Please design the upper half of a walking exoskeleton's telescopic thigh; we need 40 a year. Measure down from the hip axis, leg upright.

At the top it hangs in a link's fork, 29.64 mm wide fore and aft, open from 24 to 71 mm down. Two M8 bolts cross the fork fore and aft, at 37 and 61 mm. The thigh must swing 4° to either side about the upper bolt, then be clamped. A plug 19.7 mm wide and 24.8 mm deep fills your part from 28.5 to 70 mm.

From below slides a bar, 19.7 mm wide and 24.7 mm deep, whose top travels between 74 and 194 mm. Two M6 screws from the front clamp it at 215 and 241 mm. At the shortest setting the knee's frame stands 16 mm behind the leg's centre line, with a ledge at 259 mm.

The hip puts in 100 N m of fore-and-aft bending at peak. Use is indoors.

The bar needs a straight, close guide, so I start from drawn box tube in 6061-T6, 25 x 30 mm with 2.5 mm walls. Its 20 x 25 mm inside gives the bar 0.3 mm of play. It is sawn to 226.5 mm, milled and drilled, then anodised. The lower end, at 255 mm, stops 4 mm above the frame's ledge, and the back clears the frame by 1 mm.

Raw tube is too deep for the fork, so the top is milled to 29.6 mm, down to 73 mm, just past the fork's end.

The upper bolt hole is 8.2 mm and acts as the pivot. The lower one is 11.4 mm: 24 mm below the pivot, 4° moves the tube 1.7 mm, which is the room on each side of an 8 mm bolt. That hole is also the weakest section in bending, at about 85 MPa under 100 N m. This leaves a reserve for twist and sideways load.

The two 6.6 mm clamp holes go through the front wall only, and the rear wall stays whole.

The model, in CadQuery:

```python
"""Thigh tube. The wide hole round the lower bolt gives the splay its travel."""

import cadquery as cq

CLEAR = {3: 3.4, 4: 4.5, 5: 5.5, 6: 6.6}
TUBE_W = 25
TUBE_D = 30
WALL = 2.5
TUBE_TOP = -28.5
PIVOT = -37
LOCK = -61
TUBE_FLATS, FLATS_END = 29.6, -73  # milled on the raw tube, to fit the link's fork
BOLT_HOLE = 8.2
SPLAY_HOLE = 11.4
THIGH_TUBE_END = -255
CLAMP_BACK = 27
CLAMP_HALF = 13


def box_section(w, h, low, high):
    plane = cq.Workplane("XY", origin=(0, 0, low))
    outside = plane.rect(w, h).extrude(high - low).edges("|Z").fillet(WALL)
    return outside.cut(plane.rect(w - 2 * WALL, h - 2 * WALL).extrude(high - low))


def clamp_spots(middle):
    return [(middle - CLAMP_HALF, 0), (middle + CLAMP_HALF, 0)]


flats = (
    cq.Workplane("XY", origin=(0, 0, FLATS_END))
    .pushPoints([(0, -TUBE_D / 2), (0, TUBE_D / 2)])
    .rect(TUBE_W, TUBE_D - TUBE_FLATS)
    .extrude(TUBE_TOP - FLATS_END)
)
pivot_hole = cq.Workplane("ZX").center(PIVOT, 0).circle(BOLT_HOLE / 2).extrude(TUBE_D, both=True)
lock_hole = cq.Workplane("ZX").center(LOCK, 0).circle(SPLAY_HOLE / 2).extrude(TUBE_D, both=True)
clamp_holes = (
    cq.Workplane("ZX")
    .pushPoints(clamp_spots(THIGH_TUBE_END + CLAMP_BACK))
    .circle(CLEAR[6] / 2)
    .extrude(-TUBE_D)
)

result = (
    box_section(TUBE_W, TUBE_D, THIGH_TUBE_END, TUBE_TOP)
    .cut(flats)
    .cut(pivot_hole)
    .cut(lock_hole)
    .cut(clamp_holes)
)
```
